- Holds the pilot's camera in the nose of a drone, and should survive the knocks that a nose takes.
- Datum: the lower plate's upper face for height; the line through two posts for length, forward positive.
- The posts are 5 mm thick, 19 mm each side of the middle, and stand 17.5 mm high between two plates. The plates must still be screwed tight on the posts. Both plates end 12.5 mm forward.
- Camera pivot: 32 mm forward, 7.5 mm up.
- Camera: case 19 mm square, reaching from 7 mm behind the pivot to 2.5 mm ahead of it; then a round neck 18.9 mm across, to 9 mm ahead; barrel 17.4 mm across, reaching 19.5 mm ahead; M2 threads in both sides on the pivot. Its lead leaves at the back.
- Tilt by hand from level to 40° up; it must stay where it is set.
- 10,000 a year.

The part should give in a crash and hold the camera by friction, so I choose TPU. At this volume a mould pays.

Two cheeks stand either side of the camera, 19.1 mm apart at the top, and a bridge 2 to 2.5 mm thick joins them above it. The M2 screws sit in shallow seats and squeeze the cheeks, about 3.2 mm thick, against the case. That friction holds the tilt. The bridge ends 2.5 mm behind the pivot, with a bevel, so the barrel can rise to 45°.

Below and behind, the mount is open: the camera goes in from below, and its lead leaves at the back. The slot widens downward with 0.6° of draft, so the core pulls out. Only the screw holes need side pins.

Wings sweep out to two sleeves, bored 4.9 mm to grip the 5 mm posts. The sleeves are as high as the posts, so the plates still clamp on metal.

The model, in CadQuery:

```python
"""Camera mount. Two cheeks under a stepped bridge; their wings sweep out to sleeves for the nose standoffs. It is open below and behind. The sleeves stand on z = 0, the lower plate's upper face. Forward is -y, and the posts stand at y = -90. PIVOT_Z is counted from 5.5 mm (DECK) below z = 0."""

import math
import cadquery as cq

SIDES = (-1, 1)
BELLY = 3
BOTTOM_T = 2.5
BAY_H = 17.5
DECK = BELLY + BOTTOM_T
M2_CLEAR = 2.2
NOSE_POST = (19, -90)
SLEEVE_R = 4.2
SLEEVE_BORE = 4.9
DRAFT, MOUNT_WALL = 0.6, 2.5
NOSE_END, NOSE_HALF, WING_YS, WING_R, BROW_STEP = -102.5, 13, (-103.5, -91.5), 14, (-113.5, 0.5)  # the wings sweep out from the cheeks to the posts
CAMERA_W = 19
PIVOT_Y = -122
PIVOT_Z = 13
CAMERA_PLAY = 0.1
BRIDGE_GAP = 0.5
BRIDGE_END = 2.5
BROW_BEVEL = 0.9
CHIN_YS, CHIN_IN, CHIN_RISE, SCREW_SEAT = (-111, -120), 2.3, 22, (4.2, 0.8)  # the cheeks' lower edges run in toward the lens
CHEEK_NOTCHES, CHEEK_NOTCH_R = [(-3.4, 7.7), (-5.5, 4)], 0.4  # from the pivot


def rounded(corners):
    """The face inside corners given as (x, y, radius)."""
    points = [c[:2] for c in corners]
    sketch = cq.Sketch().polygon(points + points[:1])
    for x, y, radius in corners:
        if radius:
            sketch = sketch.reset().vertices(cq.selectors.NearestToPointSelector((x, y, 0))).fillet(radius)
    return sketch.reset()


def both_sides(half):
    """Corners of a shape that is symmetric about x = 0, from those of its right half."""
    return half + [(-x, y, radius) for x, y, radius in reversed(half) if x]


def pair(x, y):
    return [(-x, y), (x, y)]


NOSE_EDGE = [(NOSE_HALF + NOSE_END - WING_YS[0], NOSE_END, 1), (NOSE_POST[0] + SLEEVE_R, WING_YS[1], 3)]
CHEEK_FRONT = [(PIVOT_Y + y, PIVOT_Z - DECK + z, radius) for y, z, radius in ((0, 12.5, 2), (-4, 7, 4), (-7, 1, 0.5), (-5, -4.5, 2))]

(step_y, step), pivot, inner, wing = BROW_STEP, PIVOT_Z - DECK, (CAMERA_W + CAMERA_PLAY) / 2, NOSE_POST[0] - SLEEVE_R
brow, back, face, high, ahead = PIVOT_Y + BRIDGE_END, NOSE_POST[1] + SLEEVE_R, NOSE_END - 0.3, BAY_H + MOUNT_WALL, PIVOT_Y - 12
side = [(back + 1, 0, 0), (back + 1, BAY_H, 0), (face, BAY_H, 0), (face, high, 0), *CHEEK_FRONT, (CHIN_YS[1], -BOTTOM_T, 3), (face, -BOTTOM_T, 0), (face, 0, 0)]
plan = [(NOSE_HALF, ahead, 0), (NOSE_HALF, WING_YS[0], WING_R), NOSE_EDGE[1], (NOSE_POST[0] + SLEEVE_R, back, SLEEVE_R)]
room = [(inner, ahead - 1, 0), (inner, WING_YS[0] + 1.5, WING_R - 4), (wing, WING_YS[1] - 4, 3), (wing, back + 2, 0)]

outside = cq.Workplane("XY", origin=(0, 0, BAY_H)).placeSketch(rounded(both_sides(plan)))
mount = outside.extrude(MOUNT_WALL).union(outside.extrude(-(BAY_H + BOTTOM_T), taper=DRAFT))

profile = (
    rounded(side)
    .push([(PIVOT_Y + y, pivot + z) for y, z in CHEEK_NOTCHES])
    .circle(CHEEK_NOTCH_R, mode="s")
    .reset()
)
mount = mount.intersect(cq.Workplane("YZ").placeSketch(profile).extrude(30, both=True))

mount = mount.cut(
    cq.Workplane("XY", origin=(0, 0, pivot + CAMERA_W / 2 + BRIDGE_GAP))
    .placeSketch(rounded(both_sides(room)))
    .extrude(-(BAY_H + BOTTOM_T + 1), taper=-DRAFT)
)

# the bridge ends at the brow, and steps down toward it
mount = mount.cut(
    cq.Workplane("YZ")
    .polyline([(ahead, BAY_H), (brow + BROW_BEVEL, BAY_H), (brow, BAY_H + BROW_BEVEL), (brow, high - step), (step_y, high - step), (step_y, high), (ahead, high)])
    .close()
    .extrude(inner, both=True)
)

for hand in SIDES:
    lower_edge = cq.Vector(-hand * CHIN_IN, CHIN_YS[1] - CHIN_YS[0], 0)
    outward = cq.Vector(0, -1, math.tan(math.radians(CHIN_RISE))).cross(lower_edge) * hand
    mount = mount.cut(
        cq.Workplane(cq.Plane((hand * NOSE_HALF, CHIN_YS[0], -BOTTOM_T), lower_edge, outward))
        .rect(2 * lower_edge.Length, CAMERA_W, centered=(False, True))
        .extrude(MOUNT_WALL + 1)
    )

mount = (
    mount.copyWorkplane(cq.Workplane("XY", origin=(0, 0, high)))
    .pushPoints(pair(*NOSE_POST))
    .hole(SLEEVE_BORE)
)
for hand in SIDES:
    mount = (
        mount.copyWorkplane(cq.Workplane(cq.Plane((hand * NOSE_HALF, PIVOT_Y, pivot), (0, 1, 0), (hand, 0, 0))))
        .pushPoints([(0, 0)])
        .cboreHole(M2_CLEAR, SCREW_SEAT[0], SCREW_SEAT[1], NOSE_HALF)
    )

result = mount
```
